Two loose cables, 10 and 9 mm thick, need somewhere to lie while the machine beside them swings. Together they weigh about 1 kg.

The support is a level beam, 25 mm wide and 400 mm long. Its middle is the datum, with Y along it and X to the right. It has holes for M6 at Y −185, −82, 50, 169 and 191 mm. The cables come up from below near X 70, Y 75, with plugs 21 mm across already fitted. Their loop wanders out to X 235 mm, where it hangs about 50 mm above the beam's top, and must not slide off sideways.

A column turns 105 mm to the left of the beam's middle. Other machinery sweeps 20 mm above the beam's top. Indoors, slow travel; ten a year.

The cables need a light tray, so I bend one from 2 mm 5052 sheet. It measures 300 × 420 mm and reaches from X −65 to 235, clear of the column and out to the middle of the loop's farthest bend, which hangs well above the tray's edge.

Both long edges turn up to 13 mm. That stops a 10 mm cable from rolling off, and leaves 7 mm under the sweeping machinery.

With 10 N at X 235, the lever from the beam's edge is 222 mm and the bending stress is 10 × 222 / (420 × 2² / 6) = 8 MPa. The sheet dips about 2 mm there, so it needs no ribs.

A slot of 110 × 44 mm, long in Y and centred on X 70, Y 75, lets the cables slope through gently and passes the plugs one at a time. Its edge is thin enough for a clip-on rubber strip. Five 6.6 mm holes take the screws.

The model, in FreeCAD:

```python
"""Cable tray. Its origin lies on the beam's top, over the beam's middle, with Z up.

POST_X, SHELF_X and the slot's X count from a point 765 mm to the left of that origin.
"""

import FreeCAD as App
import Part
from FreeCAD import Vector

CLEARANCE = {3: 3.4, 4: 4.5, 5: 5.5, 6: 6.6, 8: 9}
POST_X = 765
POST_Y = (-82, 180)
REAR_POST_SCREWS = 22
SHELF_X = (700, 1000)
SHELF_Y = (-205, 215)
SHELF_T = 2
SHELF_RIM = 13
SHELF_R = 2
SHELF_SLOT_AT, SHELF_SLOT, SHELF_BOLTS_Y = (835, 75), (110, 44), (-185, 50)


def span(width):
    return -width / 2, width / 2


def rounded_block(x1, x2, z, r):
    """A block as long as the shelf, from z up to the rim, with its lower long edges rounded."""
    block = Part.makeBox(x2 - x1, SHELF_Y[1] - SHELF_Y[0], SHELF_RIM - z, Vector(x1, SHELF_Y[0], z))
    edges = [e for e in block.Edges if e.BoundBox.YLength > 1 and e.CenterOfMass.z < z + 0.01]
    return block.makeFillet(r, edges)


def slot(x, y, length, width, height):
    """A slot along Y, standing on the XY plane."""
    r = width / 2
    y1, y2 = (y + s for s in span(length - width))
    wire = Part.Wire([
        Part.LineSegment(Vector(x + r, y1, 0), Vector(x + r, y2, 0)).toShape(),
        Part.Arc(Vector(x + r, y2, 0), Vector(x, y2 + r, 0), Vector(x - r, y2, 0)).toShape(),
        Part.LineSegment(Vector(x - r, y2, 0), Vector(x - r, y1, 0)).toShape(),
        Part.Arc(Vector(x - r, y1, 0), Vector(x, y1 - r, 0), Vector(x + r, y1, 0)).toShape(),
    ])
    return Part.Face(wire).extrude(Vector(0, 0, height))


REAR_POST_Y = tuple(POST_Y[1] + y for y in span(REAR_POST_SCREWS))
SHELF_HOLES_Y = (POST_Y[0], *REAR_POST_Y, *SHELF_BOLTS_Y)

(a, b), t = (x - POST_X for x in SHELF_X), SHELF_T
shelf = rounded_block(a, b, 0, SHELF_R + t).cut(rounded_block(a + t, b - t, t, SHELF_R))
cutters = [Part.makeCylinder(CLEARANCE[6] / 2, t, Vector(0, y, 0)) for y in SHELF_HOLES_Y]
cutters.append(slot(SHELF_SLOT_AT[0] - POST_X, SHELF_SLOT_AT[1], *SHELF_SLOT, t))
shelf = shelf.cut(cutters).removeSplitter()

result = shelf
Part.show(result)
```
